This guard closes the tail of a robotic mower, so that a foot behind it can't slide in toward the blade, whose tips end 89 mm ahead of the housing's lower rear edge. Use that edge as datum; it is 96 mm above the ground. Ahead of it, a 4 mm wire crosses 60 mm above the ground, and a comb round the blade reaches 16 mm below the blade, which is 9 to 44 mm above the ground, depending on the cutting height. Two rain electrodes stand 21 mm out of the housing's rear wall, 27 mm above the edge and 12 mm apart. The 16 mm handle bar runs across, 46 mm behind it and 49 mm above it, between two brackets whose inner faces are 175.6 mm apart. The housing's flat underside has two pilot holes for 3.5 mm screws, 10 mm ahead of the edge and 136 mm apart. Keep within 65 mm behind the edge and 20 mm below it. Some owners will lift the mower by the rear edge, with up to 160 N upward. Wet clippings, sun and -10 to 50 °C are normal. 2,000 a year.

The foot must meet a broad, closed surface, and the 160 N must go into something stronger than two small screws. The guard therefore hangs on the handle bar. Two cheeks with 16.5 mm holes take the load, about 97 N each over 2.7 mm of thickness, or 2.2 MPa. The screws only hold the front edge, with about 17 N each, through two hollow lugs under the housing.

ASA stands the weather, and injection moulding gives cheeks, lugs and ribs in one shot. The apron is a 3 mm skin, open below. Five ribs run lengthwise and one across, so the skin has only small panels to span when a boot hits it.

Behind a flat strip, up to 13 mm wide, its top slopes down to the rear and sheds clippings. The strip itself lies 4 mm under the rain electrodes and has to be brushed clean. The lower edge is 12 mm below the housing, 84 mm above the ground. That alone doesn't keep a foot out: a shoe some 50 mm high at the toe slides under it, and still would at 76 mm, with all of the 20 mm used. The comb round the blade has to stop that shoe, so the mower must not run without it. At the highest cut, a toe lower than 44 mm passes under the comb too, 16 mm or more below the blade; that setting needs a test with a foot probe on the whole mower before the guard is made. No guard within the brief keeps the shoe out by itself: for a 50 mm toe it would have to end more than 46 mm below the housing, where 20 mm are allowed, and it would drag through grass cut at 60 mm. The lead engineer has to choose: allow that depth, or rely on the comb. A toe lower than 44 mm passes under such a guard too, so either way, if the probe reaches the blade, the highest cut has to be reduced, which lowers the comb by as much. The rear edge is bowed and carries seven small nubs. Over the cheeks the guard is 174 mm wide, so it slips between the brackets.

The part in CadQuery (millimetres):

```python
"""Rear guard. The ribbed apron under the handle, which stops a foot that comes in above its lower edge. It hangs on the bar.

x runs to the rear, y across from the middle and z up from the ground; the housing's lower rear edge is at x = 112, z = 96.
"""

import cadquery as cq

SIDES = (-1, 1)  # left, right
WALL = 3
CORNER = WALL / 2
FLOOR_Z = 96
TUB_X = (-336, 112)
BAR_X = 158
BAR_Z = 145
BAR_D = 16
KNUCKLE_R = 12
BAR_HOLE = BAR_D + 0.5
APRON_HALF, APRON_Z, APRON_TOP, APRON_SCREWS = 87, 84, 117, [(102, s * 68) for s in SIDES]
CELL_CORNER = 1.2  # between the rear guard's ribs


def apron_wedge(wall):
    """The rear guard's bowed wedge; with wall, the room under it."""
    front, half, rear = TUB_X[1] + 2 + wall, APRON_HALF - 0.2 - 1.2 * wall, BAR_X + KNUCKLE_R - wall
    bow = lambda x, z: cq.Edge.makeThreePointArc(cq.Vector(x - 10, -95, z), cq.Vector(x, 0, z), cq.Vector(x - 10, 95, z))
    slope = cq.Face.makeRuledSurface(bow(100, APRON_TOP + 17 - 1.2 * wall), bow(184, APRON_Z - 3 - 1.2 * wall))
    under = cq.Solid.extrudeLinear(slope, cq.Vector(0, 0, -80))
    return (
        cq.Workplane("XY", origin=(0, 0, APRON_Z - wall))
        .moveTo(rear - 7, half)
        .lineTo(front, half)
        .lineTo(front, -half)
        .lineTo(rear - 7, -half)
        .threePointArc((rear, 0), (rear - 7, half))
        .close()
        .extrude(APRON_TOP - 1.3 * wall - (APRON_Z - wall), taper=0.7)
        .intersect(cq.Workplane(obj=under))
    )


def apron_lugs(wall):
    """The two screw lugs; with wall, the room under them."""
    x, y = APRON_SCREWS[1]
    plan = cq.Sketch().rect(30 - 2 * wall, 18 - 2 * wall).vertices().fillet(4 - wall / 2)
    return (
        cq.Workplane("XY", origin=(x + 6, y, APRON_Z - wall))
        .placeSketch(plan)
        .extrude(FLOOR_Z - APRON_Z, taper=1)
        .mirror("XZ", (0, 0, 0), union=True)
    )


cheeks = (
    cq.Workplane("XZ")
    .polyline([
        (BAR_X - 28, APRON_Z),
        (BAR_X + KNUCKLE_R + 1, APRON_Z),
        (BAR_X + KNUCKLE_R, BAR_Z + KNUCKLE_R),
        (BAR_X - KNUCKLE_R, BAR_Z + KNUCKLE_R),
        (BAR_X - 26, APRON_TOP - 6),
    ])
    .close()
    .extrude(100, both=True)
    .edges("|Y and >Z")
    .fillet(KNUCKLE_R - 0.5)
    .intersect(
        cq.Workplane("XY", origin=(0, 0, APRON_Z))
        .pushPoints([(140, s * (APRON_HALF - 1.8)) for s in SIDES])
        .rect(80, 3.8)
        .extrude(160 - APRON_Z, taper=0.5)
    )
)

# the ribs are drawn upwards from their roots, then hung from the top of the apron
rib_height = APRON_TOP - (APRON_Z - 4)
ribs = (
    cq.Workplane("XY")
    .pushPoints([(140, y) for y in (-50, -25, 0, 25, 50)])
    .rect(80, 2.2)
    .extrude(rib_height, taper=0.5)
    .union(cq.Workplane("XY").center(142, 0).rect(2.2, 180).extrude(rib_height, taper=0.5))
    .rotate((0, 0, 0), (1, 0, 0), 180)
    .translate((0, 0, APRON_TOP))
)

edge = lambda y: BAR_X + KNUCKLE_R - 7 * (y / APRON_HALF) ** 2
# nubs on the rear edge
nubs = (
    cq.Workplane("XY", origin=(0, 0, APRON_Z))
    .pushPoints([(edge(y) + 0.25, y) for y in range(-75, 76, 25)])
    .rect(4.5, 2.6)
    .extrude(5, taper=3)
)

cells = apron_wedge(WALL).cut(ribs).edges("not <Z").fillet(CELL_CORNER)
lug_rooms = apron_lugs(WALL).faces(">Z").edges().fillet(CELL_CORNER)
screw_holes = cq.Workplane("XY", origin=(0, 0, FLOOR_Z - WALL)).pushPoints(APRON_SCREWS).circle(2).extrude(WALL)
bar_hole = cq.Workplane("XZ", origin=(BAR_X, 0, BAR_Z)).circle(BAR_HOLE / 2).extrude(100, both=True)

# the inside corners, where the lugs and the cheeks meet the wedge
inside_corners = cq.selectors.BoxSelector(
    (TUB_X[1] + 1, -(APRON_HALF - 3), APRON_Z + 1), (165, APRON_HALF - 3, 105)
)

guard = (
    apron_wedge(0)
    .union(apron_lugs(0))
    .union(cheeks)
    .edges(inside_corners)
    .fillet(CORNER)
    .union(nubs)
    .cut(cells)
    .cut(lug_rooms)
    .cut(screw_holes)
    .cut(bar_hole)
)

result = guard
```
